- Covers the knuckles at the front of a hand brace, and is sewn to a printed cord guide that lies on top of it.
- Datum: forearm axis at the wrist; x toward the elbow, y toward the back of the hand, z toward the thumb.
- Outer surface of the brace there, with the hand inside its 2 mm of cloth: y from 12 to 39 and z from −61 to 35 at x = −110; y from 11 to 40 and z from −62 to 34 at x = −95.
- Behind it: the brace's back panel, 2 mm thick, with its front edge at x = −94, to be sewn on.
- Two 0.5 mm cords leave the guide at (−107, 41.5, 11) and (−108, 42, −15). With the fingers shut they run down at about 64 degrees. Round each outlet the guide is a tube 5.2 mm thick.
- The fingers fold toward the palm by 70 degrees at the knuckles.
- Each cord carries 15 N; a metal stay takes that pull.
- Worn on skin, dry; 50 a year.

Two things shape this panel: fingers that fold under it, and cords that dive past its front edge. It is laser cut flat from 2 mm plush and foam laminate, then sewn to shape.

It stops at y = 14 on both sides, so the palm side is open and the fingers can fold. The front edge at x = −115 is hemmed, with stitches 7 mm behind it. They run across the top too: on the sides alone, below y = 36, they would leave the whole top of the edge without any. At each notch they stop about 5 mm from its middle, clear of the cord. At the rear it laps 8 mm over the back panel.

Seen from the side, a cord at 64 degrees would cut through the front edge and saw at the cloth. So each cord has a notch, 5 mm wide at the top and about 8 mm deep from the edge, in line with its outlet at z = 11 or −15. The notch flares at 40 degrees toward the hand, which leads the cloth away from the cord, and ahead of x = −110 its rim is turned up, so that no raw edge faces the cord there.

Behind x = −110, round the rear end of each notch, the rim is cut down level with the hood's outer surface, at about y = 39. A rim that stood up to y = 40.1 there too would run into the guide's tubes, which reach down to y = 38.9 and 39.4, by 1.2 and 0.7 mm. With the fingers shut, the cord at z = 11 would come down to that rim's top at x = −107.7, 0.3 mm behind the notch's end at that height, x = −108, and rub on the cut edge. Cutting it down leaves a raw edge facing the cord there, but the cord clears it by about 0.8 mm.

The model, in build123d:

```python
"""Knuckle hood. Hemmed at its edge, and lapped over the brace's back; the rims of its notches are turned up, except under the cord guide's tubes."""

import math
from bisect import bisect
from functools import cache
from itertools import accumulate
from build123d import *

LAMINATE = 2
STITCH_W, STITCH_DEPTH, HEM = 0.8, 0.25, 7  # a row of stitches sinks into the cloth; its distance from a hemmed edge
EDGE_X = -115
SEAM_X = -94
LAP = 8
TUCK_RAMP = 9
HAND_ROWS = [
    (-124, 13, 36, -59, 34, 3.6),
    (-110, 12, 39, -61, 35, 3.6),
    (-95, 11, 40, -62, 34, 3.6),
    (-81, 2.5, 39.5, -61, 31.5, 3.4),
    (-67, -6, 38, -58, 31.5, 3.2),
    (-54, -14.5, 35.5, -53, 31.5, 3),
    (-40, -23.5, 34, -46, 31.5, 2.9),
    (-24, -28.2, 32, -37, 31.5, 2.8),
    (-8, -28.2, 29.4, -34, 31.5, 2.6),
    (20, -28.2, 29.4, -34, 31.5, 2.6),
    (110, -28.2, 29.4, -34, 31.5, 2.6),
]
HOOD_EDGE_Y, HOOD_TOP, HOOD_LAST_Y = 14, 40.1, -12  # the hood is open toward the palm, where the fingers fold; the form it is trimmed from runs on to the third y
HOOD_NOTCH_W, HOOD_NOTCH_FLARE = 5, 40
HOOD_RIM_END = -110  # behind this x the notches' rims are cut down level with the hood, clear of the guide's tubes and the cords
FINGERS = {
    "index": dict(knuckle=(-100, 25, 16), links=(41, 25, 22), bent=(13, 24, 7)),
    "middle": dict(knuckle=(-102, 25, -11.5), links=(46, 28, 22), bent=(22, 24, 7)),
}
DUCTS = {  # a finger's way through a guide, from its mouth toward the rod to its mouth toward the finger
    ("palm", "index"): ((-86, -13, 3), (-94, 7, 21.5)), ("palm", "middle"): ((-86, -13, -2.6), (-96, 7, -6)),
    ("back", "index"): ((-83, 43, 2.8), (-107, 41.5, 11)), ("back", "middle"): ((-83, 43, -2.8), (-108, 42, -15)),
}


def section(x, y0, y1, z0, z1, n, mid):
    """The outline across X at x: y0 to y1 wide at height mid, z0 to z1 high."""
    y, half, edges = (y0 + y1) / 2, (y1 - y0) / 2, []
    for high in (z1 - mid, z0 - mid):
        turns = [k * math.pi / 400 for k in range(401)]
        rise = [math.sin(t) ** (2 / n) if 0 < k < 400 else 0 for k, t in enumerate(turns)]
        fine = [Vector(x, y + half * math.copysign(abs(math.cos(t)) ** (2 / n), math.cos(t)), mid + high * r) for t, r in zip(turns, rise)]
        run = [0, *accumulate((b - a).length for a, b in zip(fine, fine[1:]))]
        spots = [(bisect(run, s := run[-1] * k / 12) - 1, s) for k in range(1, 12)]
        points = [fine[0], *(fine[i] + (fine[i + 1] - fine[i]) * ((s - run[i]) / (run[i + 1] - run[i])) for i, s in spots), fine[-1]]
        ways = [Vector(0, 0, way * math.copysign(run[-1] / 12, high)) for way in (1, -1)]
        edges.append(Edge.make_spline(points, ways, parameters=list(range(13)), scale=False))
    return Wire(edges)


def domed(row, depth):
    """Rows that close the first one with a dome."""
    x, y0, y1, z0, z1, n, mid = row
    y = (y0 + y1) / 2
    return [(x + depth * (1 - math.sqrt(1 - f * f)), y + (y0 - y) * f, y + (y1 - y) * f, mid + (z0 - mid) * f, mid + (z1 - mid) * f, n, mid)
            for f in (0.12, 0.2, 0.3, 0.4, 0.5, 0.6, 0.7, 0.8, 0.87, 0.93, 0.97, 0.99, 1)]


def even(rows, step):
    """Rows at even steps, on curves that pass through the given ones and never overshoot them."""
    steps = [math.hypot(b[0] - a[0], max(abs(v - u) for u, v in zip(a[1:5], b[1:5]))) for a, b in zip(rows, rows[1:])]
    rates = [[(v - u) / h for u, v in zip(a, b)] for a, b, h in zip(rows, rows[1:], steps)]
    slopes = [rates[0], *([2 * p * q / (p + q) if p * q > 0 else 0 for p, q in zip(a, b)] for a, b in zip(rates, rates[1:])), rates[-1]]
    out, count = [], round(sum(steps) / step) + 1
    for i in range(count):
        s, k = i * sum(steps) / (count - 1), 0
        while k < len(steps) - 1 and s > steps[k]:
            s, k = s - steps[k], k + 1
        t, h = s / steps[k], steps[k]
        out.append([(1 + 2 * t) * (1 - t) ** 2 * a + t * (1 - t) ** 2 * h * p + t * t * (3 - 2 * t) * b + t * t * (t - 1) * h * q
                    for a, b, p, q in zip(rows[k], rows[k + 1], slopes[k], slopes[k + 1])])
    return out


def inset(row, before, after, wall):
    """The row of the room inside a wall, which is as thick on slopes and in the corners as on the flat."""
    sides = [row[i] + wall * math.hypot(1, (after[i] - before[i]) / (after[0] - before[0])) * (1 if i % 2 else -1) for i in range(1, 5)]
    reach = (row[2] - row[1] + row[4] - row[3]) / 2
    corner = (2 ** (-1 / row[5]) * reach - math.sqrt(2) * wall) / (reach - 2 * wall)
    return row[0], *sides, -1 / math.log2(corner), row[6]


def insets(rows, wall_at):
    return [inset(r, rows[max(k - 1, 0)], rows[min(k + 1, len(rows) - 1)], wall_at(r[0])) for k, r in enumerate(rows)]


def ease(beyond, width):
    """1 on a ridge, falling smoothly to 0 within width beyond it."""
    return (1 + math.cos(math.pi * min(max(beyond / width, 0), 1))) / 2


def body(rows, wall=0.0, dome=0, at=Plane.XY, tuck=None):
    """A smooth solid along X through rows. With wall: the room inside it. dome closes both ends.
    tuck is an x and a way along x: from there on, the body lies one layer of laminate further in."""
    rows = insets([(*r[:6], r[6] if len(r) > 6 else (r[3] + r[4]) / 2) for r in rows], lambda x: wall)
    if dome:
        rows = domed((rows[0][0] + wall, *rows[0][1:]), dome - wall) + rows[1:-1] + domed((rows[-1][0] - wall, *rows[-1][1:]), wall - dome)[::-1]
    rows = even(rows, 3 if dome else 5 if tuck else 7)
    if tuck:
        rows = insets(rows, lambda x: LAMINATE * ease((tuck[0] - x) * tuck[1], TUCK_RAMP))
    return Solid.make_loft([at * section(*r) for r in rows])


def arm_body(rows, wall=0.0, palm_y=None, tuck=None):
    """A body whose halves are palm and back; palm_y draws that half out to there."""
    turned = [(x, -z1, -z0, palm_y or y0, y1, n, (y0 + y1) / 2) for x, y0, y1, z0, z1, n in rows]
    return body(turned, wall, at=Plane(origin=(0, 0, 0), x_dir=(1, 0, 0), z_dir=(0, 1, 0)), tuck=tuck)


@cache
def hood_skin(wall=0.0):
    return arm_body(HAND_ROWS[:4], wall, HOOD_LAST_Y)


def within(x=(-300, 300), y=(-300, 300), z=(-300, 300)):
    """The block to which a formed panel is trimmed."""
    return Solid.make_box(x[1] - x[0], y[1] - y[0], z[1] - z[0], Plane((x[0], y[0], z[0])))


def along_y(y):
    """A sketch plane at y that looks along +y: its axes are z and x."""
    return Plane.ZX.offset(y)


def stitches(row, under):
    """The furrow that a row of stitches draws into a cloth: what lies in the block row and outside the body under."""
    return row - under


def across_seam(x):
    """The block of a row of stitches along the middle of the lap that starts at x."""
    return within(x=(x + (LAP - STITCH_W) / 2, x + (LAP + STITCH_W) / 2))


def hood_notches(wall=0.0):
    """Where the opening tendons go down to the fingers; they flare toward the hand."""
    depth, slope = 4 * LAMINATE, math.radians(HOOD_NOTCH_FLARE)
    wider = depth * math.tan(slope) + wall / math.cos(slope)
    with BuildPart() as notches:
        with BuildSketch(along_y(HOOD_TOP - depth)):
            with Locations([(DUCTS["back", finger][1][2], EDGE_X) for finger in FINGERS]):
                SlotOverall(2 * (HEM + wider), HOOD_NOTCH_W + 2 * wider, rotation=90)
        extrude(amount=depth + LAMINATE, taper=HOOD_NOTCH_FLARE)
    return notches.part


rows = [within((EDGE_X + HEM, EDGE_X + HEM + STITCH_W)) - hood_notches(LAMINATE), across_seam(SEAM_X)]  # the hem's row stops short of the notches
furrows = [stitches(row, hood_skin(STITCH_DEPTH)) for row in rows]
with BuildPart() as hood:
    add(hood_skin())
    add(hood_notches(LAMINATE) & within((-300, HOOD_RIM_END)))
    add(within((EDGE_X, SEAM_X + LAP), (HOOD_EDGE_Y, HOOD_TOP)), mode=Mode.INTERSECT)
    for room in (hood_skin(LAMINATE), hood_notches(), *furrows):
        add(room, mode=Mode.SUBTRACT)

result = hood.part
```
